Design the tray that a small action camera stands on in a stabiliser. Datum: the inner face of the upright side plate that carries it, and the tray's centreline.

The side plate has a rebate 0.6 mm deep and 4 mm high for the tray's end. Two M2 × 10 screws, 17 mm apart, pass through 3.4 mm of plate at the rebate's mid-height. The camera is 59 mm long, 41 mm high, 21 to 30 mm deep and weighs 90 g. It starts 1.5 mm from the plate and is held by a strap 20 mm wide and 1.2 mm thick that loops under the tray. A motion sensor on a 15 × 13 mm adhesive pad goes underneath, close to the plate.

The seat is 23 mm below the pitch axis, so tray mass loads the motor. A hard landing puts 9 N on the camera's centre. 1,500 a year, for dry outdoor use.

The rebate and the edge screws decide the thickness. At 4 mm an M2 thread has 1 mm of metal on each side. I mill the tray from 6061-T6 plate, tap its end 7.5 mm deep in a jig and anodise it.

It is 25 mm wide and reaches 67 mm from the plate, 6.5 mm past the camera, plus 0.6 mm in the rebate. The outer corners have R3.

Two slots, 2.5 mm wide and 24.5 mm long, pass the strap with 4.5 mm to spare along its width. They are 19.5 mm apart.

A middle slot, 11 × 45 mm, takes out 5 g. At 25 mm below the axis that spares the motor about 0.001 N m. It starts 16 mm from the plate, so the sensor's pad has solid metal. The landing stresses the slotted part by less than 10 MPa.

CAD program (FreeCAD, mm):

```python
"""Camera tray."""

import FreeCAD as App
import Part
from FreeCAD import Vector

PLATE = 4
EDGE_BREAK = 0.3
FOOT_W = 25
FOOT_SCREWS = 17  # between the two screws into the tray's end
M2 = 2
FOOT_THREAD, THREAD_MOUTH = 7.5, 2.4
HOUSING = 0.6
TRAY_L, TRAY_R = 67, 3
TRAY_SLOT, TRAY_SLOT_W = (16, 61), 11
STRAP_SLOT, STRAP_SLOT_W, STRAP_SLOT_PITCH = (13.5, 38), 2.5, 19.5
FOOT_XS = (-FOOT_SCREWS / 2, FOOT_SCREWS / 2)


def span_slot(x, span, width):
    """A slot along y between the two ends of span."""
    r = width / 2
    low, high = span[0] + r, span[1] - r
    a, b = Vector(x - r, low, 0), Vector(x + r, low, 0)
    c, d = Vector(x + r, high, 0), Vector(x - r, high, 0)
    wire = Part.Wire([
        Part.Arc(a, Vector(x, span[0], 0), b).toShape(),
        Part.LineSegment(b, c).toShape(),
        Part.Arc(c, Vector(x, span[1], 0), d).toShape(),
        Part.LineSegment(d, a).toShape(),
    ])
    return Part.Face(wire).extrude(Vector(0, 0, PLATE))


def face_edges(part):
    """The edges of a plate's two faces."""
    return [e for e in part.Edges if abs(e.CenterOfMass.z - PLATE / 2) > PLATE / 2 - 0.001]


def foot_mouths(length):
    """The mouths of the two tapped holes in the tray's end at the side plate, which looks along -y."""
    return [Vector(x, -length - HOUSING, PLATE / 2) for x in FOOT_XS]


tray = Part.makeBox(FOOT_W, TRAY_L + HOUSING, PLATE, Vector(-FOOT_W / 2, -HOUSING, 0))
corners = [
    e for e in tray.Edges
    if abs(e.CenterOfMass.z - PLATE / 2) < 0.001
    and abs(e.CenterOfMass.y - TRAY_L) < 0.001
]
tray = tray.makeFillet(TRAY_R, corners)
tray = tray.cut(span_slot(0, TRAY_SLOT, TRAY_SLOT_W))
for x in (-STRAP_SLOT_PITCH / 2, STRAP_SLOT_PITCH / 2):
    tray = tray.cut(span_slot(x, STRAP_SLOT, STRAP_SLOT_W))

tray = tray.makeChamfer(EDGE_BREAK, face_edges(tray))

for mouth in foot_mouths(0):
    inward = Vector(0, 1, 0)
    tray = tray.cut(Part.makeCylinder(M2 / 2, FOOT_THREAD, mouth, inward))
    # 90 degree countersink: as deep as its radius
    tray = tray.cut(Part.makeCone(THREAD_MOUTH / 2, 0, THREAD_MOUTH / 2, mouth, inward))

result = tray
Part.show(result)
```
